- Datum: centre of a toy quadcopter's body, in the seam with the chassis; Y to the nose, Z up, mm.
- Shuts the body from below; carries battery and camera.
- Chassis: 43 wide between Y ±28, tapering to 34 at Y 34 and 30 at Y −45; two 1.7 screws per arm, 40 out, 7 aside. At Y −1 its side walls are notched up from the seam: 5.1 wide on the left for the switch's lever, which starts at Z 3.9, and 8 wide on the right for the camera's socket, which starts at Z 3.
- Arms: 8.6 tubes on the diagonals, ending 30.6 out. Under each, a keel 3.5 wide down to Z −6.1, and two 0.8 leads. A landing puts 1.12 N m on each.
- Cell: 25 x 38 x 7.5, centred at Y −10, underside Z −9, loaded from below; may swell.
- Door: against Z −10; M2 screw at Y −40.4, 7 wide hook at Y 12.
- Camera: lid 24.8 x 1, top at Z −2.1, over a 22 wide case, back end at Y 19; slides out forward, pushes 1.5 N in a crash. Lid slot 9.6 wide, Y 28.9 to 31.5.
- 100,000 a year.

Battery and camera both need pockets open downward, and the arms need half sockets open upward. All of that draws along Z, so I mould the belly in ABS without slides. Windows in the tunnel's roof let the core reach the rails' lips.

The cell has at least 0.5 mm of play at its sides and ends, and two ledges hold it down with 0.5 mm left for swelling. The door's screw goes into a brass insert in a 6 mm boss, because it will be opened often.

The camera's lid runs on two lips that reach 1.3 mm inward. A tongue 9 mm wide and 1 mm thick clicks into the lid's slot. Its barb lifts 0.7 mm about 9 mm from the root, a strain of 1.5 × 0.7 / 9² = 1.3 %. The barb's holding face slopes at 60° and its entry face at 30°, so the camera goes in more easily than it comes out.

Under each socket a gutter takes keel and leads.

The part in build123d (millimetres):

```python
"""Belly. Z 0 lies 24 below the seam, where the brief has its datum; X and Y are the same."""

import math
from build123d import *

WALL = 1  # of the body's mouldings
DRAFT = 1  # degrees
BODY_CLEAR = 1.9
BODY_BOSS = 4
PILOT_DEPTH = 5
HUB = 81  # rotor axes from the middle, both ways
SIDES = [(-1, 1), (1, 1), (1, -1), (-1, -1)]  # front left, front right, rear right, rear left
SPINS = [-1, 1, -1, 1]  # +1 is anticlockwise from above
ARM_Z = 24  # height of the arms, and of the seam between chassis and belly
ARM_D = 8.6
KEEL_W = 3.5
KEEL_Z = 17.9
DOT_D, DOT_H = 2, 0.3  # dots under the anticlockwise blades match those under their two arms' sockets
COLLAR_END = 68.5
BODY_PLAN = [(17, 34), (21.5, 28), (21.5, -28), (15, -45)]
BODY_HALF = BODY_PLAN[1][0]
BODY_ROUND, BELLY_ROUND, HOOD_ROUND = 5, 2, 1.5
BELLY_Z = 14
SOCKET_BORE = ARM_D - 0.08  # the belly's screws squeeze the arm
SOCKET_WALL = 1.2
SOCKET_D = SOCKET_BORE + 2 * SOCKET_WALL
SOCKET_X = (COLLAR_END + 0.2, 87.5)
CLAMP_X = 74.5
CLAMP_Y = 7
CLAMP_T = 2.2
GUTTER_W, GUTTER_Z, GUTTER_WALL = KEEL_W + 0.3, KEEL_Z - 0.1, 1.6  # under each socket, for the keel and the leads
BRIDGE_W, BRIDGE_T, BRIDGE_Z = 10, 1.2, 15.6  # a rib under the gutter joins the two screws' ears
GUIDE_YS, GUIDE_RIB, GUIDE_H, SEAM_PLAY = (-7, 5), (1.4, 1.1), 1.6, 0.1  # ribs of the belly that stand into the chassis
BRACKET_Y = -1
PORT_PLAY = 0.25
BATTERY_W, BATTERY_L, BATTERY_T = 25, 38, 7.5
BATTERY_Y, BATTERY_Z = -10, 15
BAY_PLAY, BAY_LEDGE, BATTERY_RIB_X = 0.5, 3, 8
BAY_TOP = BATTERY_Z + BATTERY_T + BAY_PLAY
BAY_Y = (-36.5, 12)  # behind the cell there is room for its leads, ahead of it for the door's hook
DOOR_SCREW_Y = -40.4
DOOR_HOOK_W = 7
HOOK_GAP = DOOR_HOOK_W + 2
DOOR_THREAD = 2
INSERT_D, INSERT_L, INSERT_BOSS = 3, 3, 6  # M2 heat-set insert
CLIP_RECESS_D, INSERT_Z = 4.5, BELLY_Z + 0.7
BOARD_Z = 30.5
CAMERA_CONNECTOR = (4, 1.25, 0.5, 6.8, 3.5, 5.5, 13.5, 0)  # Molex PicoBlade, right angle
SWITCH_W = 3.7
LEVER_W = 2
LEVER_T = 1.5
SWITCH_TRAVEL = 2
CAMERA_Y = (19, 53)
TUNNEL_Z = 22
LID_W = 24.8
LID_T = 1
LID_Z = TUNNEL_Z - 0.1 - LID_T
RAIL_Y, RAIL_LIP, RAIL_PLAY, RAIL_LEAD, RAIL_FLARE = (20, 32), 1.3, 0.15, 2, 0.7
LATCH_W, LATCH_Y, LATCH_BARB, LATCH_SLOT = 9, (20.5, 31), 0.8, 1
LATCH_L, LATCH_HOLD, LATCH_LEAD = 2.2, 60, 30  # the barb's length, and the slopes that hold and that let in
CORNERS = [Location((x * HUB, y * HUB, 0), (0, 0, math.degrees(math.atan2(-y, -x)))) for x, y in SIDES]


def tan(degrees):
    return math.tan(math.radians(degrees))


def pillar(d, z0, z1, draft=DRAFT):
    """A boss or a hole on the Z axis: d across at z0, narrowing toward z1."""
    height, plane = abs(z1 - z0), Plane((0, 0, z0), x_dir=(1, 0, 0), z_dir=(0, 0, z1 - z0))
    if draft:
        return Solid.make_cone(d / 2, d / 2 - height * tan(draft), height, plane)
    return Solid.make_cylinder(d / 2, height, plane)


def rod(d, x0, x1, z=ARM_Z):
    """A cylinder along X."""
    return Solid.make_cylinder(d / 2, x1 - x0, Plane((x0, 0, z), z_dir=(1, 0, 0)))


def block(xs, ys, zs):
    return Solid.make_box(*(max(v) - min(v) for v in (xs, ys, zs)), Plane((min(xs), min(ys), min(zs))))


def both(half):
    return -half, half


def lying(face, z, way=1):
    """The face at height z, to be extruded up (1) or down (-1)."""
    face = face.moved(Location((0, 0, z)))
    return face if face.normal_at().Z * way > 0 else -face


def oblong(xs, ys, radius=0):
    """A rectangle between two x and two y, with round corners if a radius is given."""
    with BuildSketch() as outline:
        with Locations((sum(xs) / 2, sum(ys) / 2)):
            Rectangle(max(xs) - min(xs), max(ys) - min(ys))
        if radius:
            fillet(outline.vertices(), radius)
    return outline.face()


def polygon(points):
    return Face(Wire.make_polygon(points))


def mirrored(points):
    """The right half of an outline, followed by its left half."""
    return [*points, *((-x, y) for x, y in reversed(points) if x)]


CLAMPS = [corner * Location((CLAMP_X, y)) for corner in CORNERS for y in both(CLAMP_Y)]
BAY_HALF = BATTERY_W / 2 + BAY_PLAY
RAIL_X = LID_W / 2 + RAIL_PLAY
PORTS = [(-1, LEVER_W + SWITCH_TRAVEL, BOARD_Z - SWITCH_W / 2, LEVER_T), (1, CAMERA_CONNECTOR[3], BOARD_Z - CAMERA_CONNECTOR[4] / 2, CAMERA_CONNECTOR[4])]


def body_outline(inset):
    with BuildSketch() as outline:
        Polygon(*mirrored(BODY_PLAN)[::-1], align=None)
        fillet(outline.vertices(), BODY_ROUND)
        if inset:
            offset(amount=-inset)
    return outline.face()


def body_tub(z, inset):
    """Chassis or belly from the seam to z, or the room that lies so far inside it."""
    way = 1 if z > ARM_Z else -1
    with BuildPart() as tub:
        extrude(lying(body_outline(inset), ARM_Z, way), abs(z - ARM_Z) - inset, taper=2 * DRAFT)
        fillet(tub.faces().sort_by(Axis.Z)[-1 if way > 0 else 0].edges(), (HOOD_ROUND if way > 0 else BELLY_ROUND) - inset)
    return tub.part


def half_socket(d, way, inset=0):
    """Half of an arm's socket or of its bore, above (1) or below (-1) the seam."""
    ends = (SOCKET_X[0], SOCKET_X[1] - inset)
    with BuildPart() as half:
        add(rod(d, *ends))
        extrude(lying(oblong(ends, both(d)), ARM_Z, way), d, taper=DRAFT, mode=Mode.INTERSECT)
    return half.part


def bay_room(grow):
    """The battery's bay, or what lies so far outside it."""
    foot = grow + (BAY_TOP - BELLY_Z) * tan(DRAFT)
    outline = oblong(both(BAY_HALF + foot), (BAY_Y[0] - foot, BAY_Y[1] + foot))
    return Solid.extrude_taper(lying(outline, BELLY_Z), (0, 0, BAY_TOP - BELLY_Z), DRAFT)


def hook_gap():
    return block(both(HOOK_GAP / 2), (BAY_Y[1] - 1, BAY_Y[1] + 2), (BELLY_Z + WALL, BAY_TOP))


def tunnel_room(grow):
    """The camera's tunnel, open downward and toward the nose, or what lies so far outside it."""
    foot = grow + (TUNNEL_Z - BELLY_Z) * tan(DRAFT)
    outline = oblong(both(RAIL_X + foot), (CAMERA_Y[0] - 0.1 - foot, CAMERA_Y[1]))
    return Solid.extrude_taper(lying(outline, BELLY_Z), (0, 0, TUNNEL_Z + grow - BELLY_Z), DRAFT)


def rail_window(side):
    """Over a rail's lip, up through the tunnel's roof."""
    return block((side * (RAIL_X - RAIL_LIP), side * (RAIL_X + 0.05)), RAIL_Y, (LID_Z - RAIL_PLAY - WALL / 2, TUNNEL_Z + WALL))


def rail_lip():
    """The right lip, with a ramp and a bevel at its mouth."""
    top, (back, mouth), inner = LID_Z - RAIL_PLAY, RAIL_Y, RAIL_X - RAIL_LIP
    rows = [(back, inner, top), (mouth - RAIL_LEAD, inner, top), (mouth, inner + RAIL_FLARE, top - RAIL_FLARE)]
    low, wall = top - RAIL_LIP, RAIL_X + WALL / 2
    return Solid.make_loft([Wire.make_polygon([(x, y, low), (wall, y, low), (wall, y, z), (x, y, z)]) for y, x, z in rows], ruled=True)


def gutter(grow):
    """The room under an arm's socket, or what lies so far outside it."""
    outline = oblong((SOCKET_X[0] - (0 if grow else 1), SOCKET_X[1] + 1), both(GUTTER_W / 2 + grow))
    return Solid.extrude_taper(lying(outline, ARM_Z, -1), (0, 0, GUTTER_Z - grow - ARM_Z), DRAFT)


def guide_rib():
    """On the right wall; its tapered tip enters the chassis."""
    wall_x, (depth, width) = BODY_HALF - WALL, GUIDE_RIB
    with BuildPart() as rib:
        extrude(lying(oblong((wall_x - depth - 0.2, wall_x + 0.4), both(width / 2 + 0.2)), BELLY_Z), ARM_Z - BELLY_Z, taper=DRAFT)
        add(body_tub(BELLY_Z, WALL / 2), mode=Mode.INTERSECT)
        extrude(lying(oblong((wall_x - depth, wall_x - SEAM_PLAY), both(width / 2)), ARM_Z), GUIDE_H, taper=8)
    return rib.part


floor, nose = BELLY_Z + WALL, BODY_PLAN[0][1]
with BuildPart() as room:
    add(body_tub(BELLY_Z, WALL))
    add([bay_room(WALL), tunnel_room(WALL)], mode=Mode.SUBTRACT)
with BuildPart() as belly:
    add(body_tub(BELLY_Z, 0))
    with Locations(*CORNERS):
        add([half_socket(SOCKET_D, -1), gutter(GUTTER_WALL)])
        ears = oblong((CLAMP_X - BODY_BOSS / 2, CLAMP_X + BODY_BOSS / 2), both(CLAMP_Y + BODY_BOSS / 2), BODY_BOSS / 2 - 0.1)
        add(Solid.extrude(lying(ears, ARM_Z), (0, 0, -CLAMP_T)))
        bridge = oblong([CLAMP_X + x for x in both(BRIDGE_T / 2)], both(BRIDGE_W / 2))
        add(Solid.extrude_taper(lying(bridge, ARM_Z - CLAMP_T, -1), (0, 0, BRIDGE_Z - ARM_Z + CLAMP_T), DRAFT))
    with Locations(*[corner * Location((SOCKET_X[0] + DOT_D, 0, GUTTER_Z - GUTTER_WALL)) for corner, spin in zip(CORNERS, SPINS) if spin > 0]):
        add(pillar(DOT_D, 0, -DOT_H, 10))
    add(room.part, mode=Mode.SUBTRACT)
    with Locations(*CORNERS):
        add([half_socket(SOCKET_BORE, -1, SOCKET_WALL), gutter(0)], mode=Mode.SUBTRACT)
    with Locations(*CLAMPS):
        add(pillar(BODY_CLEAR, ARM_Z, ARM_Z - CLAMP_T, 0), mode=Mode.SUBTRACT)
    # four ribs lead into the chassis, and two tongues shut its notches from below
    with Locations(*[(0, y) for y in GUIDE_YS]):
        with PolarLocations(0, 2):
            add(guide_rib())
    for side, width, z, height in PORTS:
        half = width / 2 + PORT_PLAY
        rise = z - height / 2 - PORT_PLAY - ARM_Z
        tongue = oblong((side * (BODY_HALF - WALL), side * BODY_HALF), [BRACKET_Y + y for y in both(half)])
        extrude(lying(tongue, ARM_Z), rise, taper=DRAFT)
    # battery bay: two ledges keep the cell down with room to swell, and three ribs stop it lengthwise
    add([bay_room(0), hook_gap()], mode=Mode.SUBTRACT)
    back, front = (BATTERY_Y + y for y in both(BATTERY_L / 2 + BAY_PLAY))
    for side in (-1, 1):
        add(block((side * (BAY_HALF - BAY_LEDGE), side * (BAY_HALF + WALL)), (back + BAY_LEDGE, front - BAY_LEDGE), (BAY_TOP, BAY_TOP + WALL)))
    for x, ys in (*((x, (front, BAY_Y[1] + WALL / 2)) for x in both(BATTERY_RIB_X)), (0, (BAY_Y[0] - WALL / 2, back))):
        extrude(lying(oblong([x + t for t in both(WALL / 2 + 0.15)], ys), BAY_TOP, -1), BAY_TOP - BELLY_Z, taper=DRAFT)
    # boss for the door screw's insert
    with Locations((0, DOOR_SCREW_Y)):
        add(pillar(INSERT_BOSS, floor, BELLY_Z + PILOT_DEPTH + WALL))
        add(pillar(CLIP_RECESS_D, BELLY_Z, INSERT_Z), mode=Mode.SUBTRACT)
        add(pillar(INSERT_D + 0.04, INSERT_Z, INSERT_Z + INSERT_L), mode=Mode.SUBTRACT)
        add(pillar(DOOR_THREAD + 0.5, INSERT_Z + INSERT_L, BELLY_Z + PILOT_DEPTH), mode=Mode.SUBTRACT)
    # camera tunnel with a flared mouth, and a rail on each side with a window over its lip
    add(tunnel_room(0), mode=Mode.SUBTRACT)
    flare = polygon(mirrored([(RAIL_X, RAIL_Y[1]), (RAIL_X + RAIL_FLARE + 0.2, nose)]))
    extrude(lying(flare, BELLY_Z), TUNNEL_Z - BELLY_Z, taper=DRAFT, mode=Mode.SUBTRACT)
    add([rail_window(side) for side in (-1, 1)], mode=Mode.SUBTRACT)
    add([rail_lip(), rail_lip().mirror(Plane.YZ)])
    # a tongue in the tunnel's roof clicks into the camera's lid
    with BuildSketch(Plane.XY.offset(TUNNEL_Z)):
        add(oblong(both(LATCH_W / 2 + LATCH_SLOT), (LATCH_Y[0], LATCH_Y[1] + LATCH_SLOT)))
        add(oblong(both(LATCH_W / 2), LATCH_Y), mode=Mode.SUBTRACT)
    extrude(amount=WALL, mode=Mode.SUBTRACT)
    tip = LATCH_Y[1]
    with BuildSketch(Plane.YZ):
        crest = [(y, TUNNEL_Z - LATCH_BARB) for y in (tip - LATCH_L + LATCH_BARB / tan(LATCH_HOLD), tip - LATCH_BARB / tan(LATCH_LEAD))]
        Polygon((tip, TUNNEL_Z), (tip - LATCH_L, TUNNEL_Z), *crest, align=None)
    extrude(amount=LATCH_W / 2, both=True)

result = belly.part
```
